We need the bottom of a welded stand for an industrial robot, 1,500 a year. A steel pipe, 273 mm outside with an 8 mm wall, is welded upright on its centre. The floor has four M20 anchors on a 320 mm square about the same centre, and the stand may cover at most 450 by 450 mm.

Robot, stand and torch weigh up to 250 kg. In a hard stop they tip the stand with 3,100 N m, in any direction. No corner should lift more than 0.1 mm at its anchor, or the weld seam wanders. The pipe's inside must stay open to the floor side. The stand is painted after welding and lives in a dusty workshop.

Tipping across a diagonal is the worst case: one anchor holds 3,100 / 0.4525 = 6.9 kN, 90 mm outside the pipe. Over a strip 180 mm wide, a 25 mm plate sees about 33 MPa and lifts 0.03 mm. A 12 mm plate would survive but lift 0.3 mm, so stiffness sets the thickness.

S235 welds readily to the pipe. The outline and all holes are laser-cut in one go, with no tooling. I make the plate 400 mm square, which leaves 29 mm of steel outside each anchor hole and stays inside the floor limit. The 22 mm holes give M20 anchors 2 mm of play. Their edges are 79 mm from the pipe, so there is room for the weld, a nut and a spanner. A 60 mm hole in the middle opens the pipe, and the corners are rounded to 3 mm.

The part in build123d (millimetres):

```python
"""Floor plate."""

import math
from build123d import *

def polar(radius, angle):
    return radius * math.cos(math.radians(angle)), radius * math.sin(math.radians(angle))


def corners(width, height, turn=0):
    c, s = polar(1, turn)
    return [((a * width * c - b * height * s) / 2, (a * width * s + b * height * c) / 2) for a, b in ((1, 1), (-1, 1), (-1, -1), (1, -1))]


PLATE = 25
FLOOR_PLATE = 400
VENT_D = 60
ANCHOR_SQUARE, ANCHOR_D = 320, 22


def outline(points, plane=Plane.XY, inset=0):
    """A sketch through corners (u, v) or (u, v, radius), drawn in by `inset` all round."""
    if sum(a[0] * b[1] - a[1] * b[0] for a, b in zip(points, points[1:] + points[:1])) < 0:
        points = points[::-1]
    with BuildSketch(plane) as sketch:
        Polygon(*[p[:2] for p in points], align=None)
        for u, v, radius in (p for p in points if len(p) == 3 and p[2]):
            fillet(sketch.vertices().sort_by_distance((u, v, 0))[0], radius)
        if inset:
            offset(amount=-inset)
    return sketch.sketch


with BuildPart() as plate:
    extrude(outline(corners(FLOOR_PLATE, FLOOR_PLATE)), PLATE)
    fillet(plate.edges().filter_by(Axis.Z), 3)
    with Locations(*corners(ANCHOR_SQUARE, ANCHOR_SQUARE)):
        Hole(ANCHOR_D / 2)
    Hole(VENT_D / 2)

result = plate.part
```
